In the base joint of a heavy robot arm, this hollow gear takes the drive from a large wheel and passes it to three reducer gears, while it turns round a fixed cable tube of 100 mm diameter. Measured along the axis from the tube's shoulder, two 6820 bearings (100 × 125 × 13) sit at 0 to 13 and 43 to 56 mm; the reducer gears (module 2.5, 48 teeth, centres 135 mm from the axis) lie at -0.5 to 13.5, and the wheel's 140 mm bore, with an 8 × 7 × 32 key, covers 18 to 54. It runs in grease at up to 735 rpm with about 235 N m at peak, and 4,000 are needed a year.

The centre distance fixes the teeth: 2 × 135 / 2.5 - 48 = 60. They run from 0 to 18 mm, so their end faces also form the shoulder for the wheel. The wheel is a separate piece because a hob for the small gear would otherwise run into it.

Each reducer gear takes 235 / 0.075 / 3 = 1,040 N at the teeth. I use 16MnCr5, forged as a ring, turned, hobbed and carburised, then ground on the flanks and seats.

The bearing seats are 124.99 mm, a light press on the turning outer rings. Between them the bore narrows to 116 mm, which gives each ring a shoulder. The wheel's seat is 140.02 mm for a shrink fit, backed by the key. The keyseat is 4 mm deep and leaves 70 - 4 - 62.5 = 3.5 mm of steel over the outer bearing. It ends at 53 mm, so the thinnest wall in the part is the 56 - 53 = 3 mm between it and the end face.

CAD program (FreeCAD, mm):

```python
"""Centre gear. The tube's shoulder, from which the brief measures, is at z = 302 here; z runs from the teeth toward the wheel."""

import math

import FreeCAD as App
import Part
from FreeCAD import Vector

SEAT = 0.01
BACKLASH = 0.12
EDGE = 0.5

MODULE, TEETH = 2.5, 60
KEY_WIDTH, KEY_LENGTH, KEY_SEAT = 8, 32, 4  # DIN 6885 A; seat: depth in the shaft
KEY_Z = 339
CENTRE_GEAR_Z = (302, 358)
J1_WHEEL_SEAT = (140, 320)


def polar(radius, angle, z=0):
    return Vector(radius * math.cos(math.radians(angle)), radius * math.sin(math.radians(angle)), z)


def lathe(profile):
    """A profile (diameter, z) revolved about the z axis."""
    points = [Vector(d / 2, 0, z) for d, z in profile]
    face = Part.Face(Part.makePolygon(points + points[:1]))
    return face.revolve(Vector(0, 0, 0), Vector(0, 0, 1), 360)


def flank(module, teeth):
    """Radius and half tooth angle of a 20 degree involute: at the root, the pitch circle and the tip."""
    pitch_r = module * teeth / 2
    base_r, root_r = pitch_r * math.cos(math.radians(20)), pitch_r - 1.25 * module

    def involute(r):
        angle = math.acos(base_r / r)
        return math.tan(angle) - angle

    half = (math.pi * module / 2 - BACKLASH) / (2 * pitch_r) + involute(pitch_r)
    return [(r, math.degrees(half - involute(r))) for r in (root_r, pitch_r, pitch_r + module)]


def gear_face(module, teeth, z):
    """A spur gear's outline, with a tooth on +x."""
    side = flank(module, teeth)
    root_r, root_a = side[0]
    edges = []
    for k in range(teeth):
        at = 360 * k / teeth
        rise = [polar(r, at - a, z) for r, a in side]
        fall = [polar(r, at + a, z) for r, a in side[::-1]]
        following = polar(root_r, 360 * (k + 1) / teeth - root_a, z)
        edges += [
            Part.Arc(*rise).toShape(),
            Part.LineSegment(rise[-1], fall[0]).toShape(),
            Part.Arc(*fall).toShape(),
            Part.LineSegment(fall[-1], following).toShape(),
        ]
    return Part.Face(Part.Wire(edges))


def keyseat(d, z):
    """A round-ended slot along z, in the +x side of a shaft."""
    x, w = d / 2 - KEY_SEAT, KEY_WIDTH / 2
    low, high = z - KEY_LENGTH / 2, z + KEY_LENGTH / 2
    a, b = Vector(x, -w, low + w), Vector(x, w, low + w)
    c, e = Vector(x, w, high - w), Vector(x, -w, high - w)
    outline = Part.Wire([
        Part.Arc(a, Vector(x, 0, low), b).toShape(),
        Part.LineSegment(b, c).toShape(),
        Part.Arc(c, Vector(x, 0, high), e).toShape(),
        Part.LineSegment(e, a).toShape(),
    ])
    return Part.Face(outline).extrude(Vector(KEY_SEAT + 1, 0, 0))


z0, z1 = CENTRE_GEAR_Z
seat_d, shoulder = J1_WHEEL_SEAT
tip = MODULE * (TEETH + 2)

# the blank's chamfer stays on the teeth
blank = lathe([
    (0, z0),
    (tip - 2 * EDGE, z0),
    (tip + 2 * EDGE, z0 + 2 * EDGE),
    (tip + 2 * EDGE, shoulder - 2 * EDGE),
    (tip - 2 * EDGE, shoulder),
    (0, shoulder),
])
gear = gear_face(MODULE, TEETH, z0).extrude(Vector(0, 0, shoulder - z0)).common(blank)

hub_d = seat_d + 2 * SEAT
hub = lathe([
    (0, shoulder),
    (hub_d, shoulder),
    (hub_d, z1 - EDGE),
    (hub_d - 2 * EDGE, z1),
    (0, z1),
])

bore_d, waist_d = 125 - SEAT, 116
bore = lathe([
    (0, z0),
    (bore_d + 2 * EDGE, z0),
    (bore_d, z0 + EDGE),
    (bore_d, 315),
    (waist_d + 2 * EDGE, 315),
    (waist_d, 315 + EDGE),
    (waist_d, 345 - EDGE),
    (waist_d + 2 * EDGE, 345),
    (bore_d, 345),
    (bore_d, z1 - EDGE),
    (bore_d + 2 * EDGE, z1),
    (0, z1),
])

piece = gear.fuse(hub).removeSplitter()
piece = piece.cut(bore)
piece = piece.cut(keyseat(seat_d, KEY_Z))

result = piece
Part.show(result)
```
